Please design the lower handle of a one-hand pipe shear. Measure from its pivot, a 6 mm screw through a lug 14.4 mm wide.

A second 6 mm screw, 21 mm back and 3 mm down, carries a drive link with its spacers, 15.0 mm wide in all; they go in from above. A spring of 1.3 mm wire round one spacer opens the handle; its short leg stands on the handle's floor, 27 mm back and 13.5 mm down. The link pushes back with 1,950 N when the hand squeezes with 300 N, 120 mm behind the pivot. The squeeze ends against the frame's underside, 20 mm above the pivot and 19 to 29 mm back.

When the handle is spread, it has three more jobs inside: stop the link's heel on a ledge 11 to 14 mm back and 8 to 9 mm down; lift the plain 8 mm washer under a coil spring, which the handle meets at a point 3 mm ahead of the pivot and 9.5 mm down; and push a 2.8 mm thick catch at a point 3.8 mm back and 10.3 mm down. A latch of 1.5 mm wire hinges 159.7 mm back, 9.5 mm down. Outdoor use, 50,000 a year.

The handle has to be a lever, a housing for the link and a set of stops. A die casting in A380 gives all three in one piece, and powder coat protects it. The section is a trough open at the top, so one slide forms the whole inside; its walls are about 2.7 mm.

The finger groove leaves a neck only about 16 mm deep, where the hand's moment is 300 × 43 = 12,900 N mm. A 3 mm rib along the middle bridges it, rounded by 0.8 mm at its root. I expect about 40 MPa there, to be tested.

A hump on the rim, 20 mm above the pivot, meets the frame and ends the squeeze. On the floor near the pivot stands a tongue: its back stops the link, its front lifts the washer. A 3.8 mm notch forks it for the catch, and the notch's end does the pushing.

Sunk flat seats, 20.6 mm apart, take the screw heads and nuts. The latch gets a 2.5 mm cross hole.

CAD program (CadQuery, mm):

```python
"""Lever."""

from math import cos, radians, sin, tan
import cadquery as cq


def polar(length, angle):
    return cq.Vector(length * cos(radians(angle)), length * sin(radians(angle)))


UP = cq.Vector(0, 0, 1)
CRANK = cq.Vector(21, -3)  # front screw to rear screw
SCREW_BORE = 6
BACK_ANGLE, LINK_HEEL, LINK_STOP = 47, 7.5, 28.5  # the link's lean with the handle squeezed, its heel's reach from the rear screw, and its turn in the lever until the heel lands on the tongue
TRIP_FACE = cq.Vector(3.8, -10.3)
FACE_LEAN = 87
DRAFT, SLIDE_DRAFT, SLIDE_END = 1.5, 1.5, 100
ROUNDING = [(0, 0), (0.03, 0.33), (0.1, 0.6), (0.23, 0.8), (0.43, 0.92), (0.69, 0.985), (1, 1)]  # an edge's inset and rise, as shares of its width (the third number of each point in LEVER) and of the half thickness
RECESS_DRAFT = 20
CORNER_R = 1
LEVER_HALF, LEVER_TAPER = 11.6, 0.034
LEVER = [(85, -2, 5), (81.5, 0, 5.5), (77, 0.9, 6), (72, -0.5, 6), (67.5, -5, 5.5), (63, -9.7, 4.5), (53, -13, 4),
         (40, -15.5, 3.5), (26, -16.6, 3), (12, -16.2, 2.5), (0, -14, 2.5), (-7, -11, 2), (-11, -6, 2), (-12.5, 0, 2),
         (-10.5, 8, 2), (-5.5, 12.8, 1.5), (0, 14.2, 1.5), (8, 14.2, 1), (14, 14.5, 1), (18.5, 16.5, 1), (21.5, 19.1, 0.5),
         (24, 20, 0.1), (28, 20.1, 0.1), (32, 20, 0.1), (33.7, 19.3, 0.5), (35.3, 18.6, 1), (38, 18.3, 1), (42, 18.2, 1), (56, 18.3, 1),
         (73, 17.7, 1), (97, 14.1, 1), (120.5, 8.2, 1), (144, -0.1, 1), (162, -7.5, 1), (168, -10.3, 1), (170, -11.9, 1),
         (169.8, -14.6, 1), (168.6, -17.3, 1), (166, -17.9, 1.5), (156, -14.8, 5), (132, -7.5, 6), (109, -2.3, 6),
         (101, -1.2, 5.5), (96, -1.1, 5), (93, -2.4, 4.5), (89.5, -3.5, 4)]
SEAT_D, SEAT_Z = 12.5, 10.3
LOOP_HOLE, LOOP_HOLE_D = cq.Vector(159.7, -9.5), 2.5
TROUGH_FLOOR = [(13, -13), (26, -13.5), (40, -12.3), (53, -9.8), (62, -6.2), (69, 1), (76, 4.9), (83, 3), (89.5, 0.3), (97, 2.7), (109, 1.2),
                (132, -4), (154, -10.3)]
TROUGH_HALF, TROUGH_R = 8.9, 2
RIB_TOP = [(54, -12), (63, 2), (71, 14.5), (79, 16.2), (90, 14.2), (102, 11.5), (113, 6), (124, -4)]  # bridges the neck at the finger groove
RIB_HALF, RIB_ROOT_R = 1.5, 0.8
NOSE_FLOORS, NOSE_HALF = ([(-15, -20), (5, -20)], [(0, -12.3), (18, -12.6)]), 7.6
TONGUE_TOP, TONGUE_HALF = -8.5, 3.9  # its front lifts the washer under the coil spring, and the link's heel lands on its back
TONGUE = [(-3.3, TONGUE_TOP - 1), (-2.4, TONGUE_TOP),
          *[CRANK + polar(-LINK_HEEL, BACK_ANGLE + LINK_STOP) + polar(v, BACK_ANGLE + LINK_STOP + 90) for v in (8.5, 5.5)]]
NOTCH = [(-8, -16), TRIP_FACE - polar(5.7, FACE_LEAN), TRIP_FACE + polar(4, FACE_LEAN)]  # forks the tongue; its end trips the catch
NOTCH_HALF = 1.9


def pillow(outline, half, taper=0):
    """One half of a cast form: a flat side at z = half - taper * x that rounds over, with draft, into the outline at z = 0."""
    points = [cq.Vector(x, y) for x, y, _ in outline]
    chords = [b - a for a, b in zip(points, points[1:] + points[:1])]
    inward = [(a.normalized() + b.normalized()).normalized().cross(UP) for a, b in zip(chords[-1:] + chords, chords)]
    knots = [sum(c.Length for c in chords[:i]) for i in range(len(chords) + 1)]
    layers = []
    for inset, rise in ROUNDING:
        ring = [p + n * (inset * row[2] + rise * half * tan(radians(DRAFT))) for p, n, row in zip(points, inward, outline)]
        ring = [p + UP * (rise * (half - taper * p.x)) for p in ring]
        layers.append(cq.Wire.assembleEdges([cq.Edge.makeSpline(ring, periodic=True, parameters=knots)]))
    return cq.Workplane(obj=cq.Solid.makeLoft(layers))


def hollow(line, way, half, radius, at_y=0, taper=0, curve=cq.Workplane.spline):
    """One half of a hollow that opens from a curve toward way * Y, with draft and round corners; it is half wide at x = 0, y = at_y."""
    slope = tan(radians(SLIDE_DRAFT))
    flare, first, last = 2 * slope * SLIDE_END, cq.Vector(line[0]), cq.Vector(line[-1])
    above = (
        cq.Workplane(cq.Plane(origin=(0, at_y, half), normal=(taper, -way * slope, 1)))
        .rect(600, 600)
        .extrude(30)
    )
    return (
        curve(cq.Workplane("XY"), line)
        .polyline([last, (last.x + flare, way * SLIDE_END), (first.x - flare, way * SLIDE_END), first])
        .wire()
        .extrude(half + 8)
        .cut(above)
        .faces(">Z")
        .edges("not >Y" if way > 0 else "not <Y")
        .fillet(radius)
    )


seats = (
    cq.Workplane("XY", origin=(0, 0, SEAT_Z))
    .pushPoints([(0, 0), CRANK])
    .circle(SEAT_D / 2)
    .extrude(2, taper=-RECESS_DRAFT)
)
lever_outside = pillow(LEVER, LEVER_HALF, LEVER_TAPER).cut(seats)

# the rib's root is where its flank and edge meet the trough's floor
lever_hollow = (
    hollow(TROUGH_FLOOR, 1, TROUGH_HALF, TROUGH_R, taper=LEVER_TAPER)
    .cut(hollow(RIB_TOP, -1, RIB_HALF, CORNER_R, at_y=max(y for _, y in RIB_TOP)))
    .edges(cq.selectors.BoxSelector((50, -15, 0.05), (128, 4, 2.6)))
    .fillet(RIB_ROOT_R)
)
for floor in NOSE_FLOORS:
    lever_hollow = lever_hollow.union(hollow(floor, 1, NOSE_HALF, CORNER_R))
lever_hollow = (
    lever_hollow
    .cut(hollow(TONGUE, -1, TONGUE_HALF, CORNER_R / 2, at_y=TONGUE_TOP, curve=cq.Workplane.polyline))
    .union(hollow(NOTCH, 1, NOTCH_HALF, CORNER_R / 4, at_y=TONGUE_TOP, curve=cq.Workplane.polyline))
)

screw_bores = cq.Workplane("XY").pushPoints([(0, 0), CRANK]).circle(SCREW_BORE / 2).extrude(20, both=True)
loop_hole = cq.Workplane("XY").pushPoints([LOOP_HOLE]).circle(LOOP_HOLE_D / 2).extrude(20, both=True)

result = (
    lever_outside
    .cut(lever_hollow)
    .mirror("XY", union=True)
    .cut(screw_bores)
    .cut(loop_hole)
)
```
